Under the sheet-metal base of a table-top sausage stuffer, two M8 studs pull upward while the meat canister presses the deck down between them. A part is needed at each stud to keep the deck from folding there.

Distances are from the canister's axis:
- canister's edge at 62 mm, stud at 83 mm;
- deck of 2 mm stainless sheet, flat underneath out to 92 mm, where the flat is about 33 mm wide with corners rounded to about 6 mm;
- M8 lock nut, 13 mm across flats, tightened from below.

The greatest pull is 1740 N a stud. Water and brine get under the base. The yearly need is 40,000.

A nut alone would leave 14.5 mm of thin deck between its edge and the canister's. This plate reaches in to 68 mm from the axis and cuts that to 6 mm, so it is set off-centre on the stud: 15 mm inward and 8 mm outward.

It is 32 mm wide and 4 mm thick. If the whole 1740 N sat on its inner edge, 8.5 mm from the nut's flat, the bending stress would be 1740 x 8.5 / 85 = 173 MPa, below the 210 MPa yield of stainless 304. At 3 mm it would be over 300.

Corners of 7 mm radius keep it inside the rounded end of the deck's flat. The hole is 8.5 mm. At 40,000 a year it is pierced and blanked in a progressive die, then tumbled and passivated, so it doesn't rust against the stainless base.

The model, in CadQuery:

```python
"""Plate washer. About its stud; it reaches in toward the canister, along -x."""

import cadquery as cq

STUD_X = 83
PLATE_FROM, PLATE_TO, PLATE_W, PLATE_T, PLATE_R, PLATE_HOLE = 68, 91, 32, 4, 7, 8.5  # plate washers under the deck

plate = (
    cq.Workplane("XY")
    .center((PLATE_FROM + PLATE_TO) / 2 - STUD_X, 0)
    .rect(PLATE_TO - PLATE_FROM, PLATE_W)
    .extrude(PLATE_T)
    .edges("|Z")
    .fillet(PLATE_R)
    .faces(">Z")
    .workplane(origin=(0, 0, 0))
    .hole(PLATE_HOLE)
)

result = plate
```
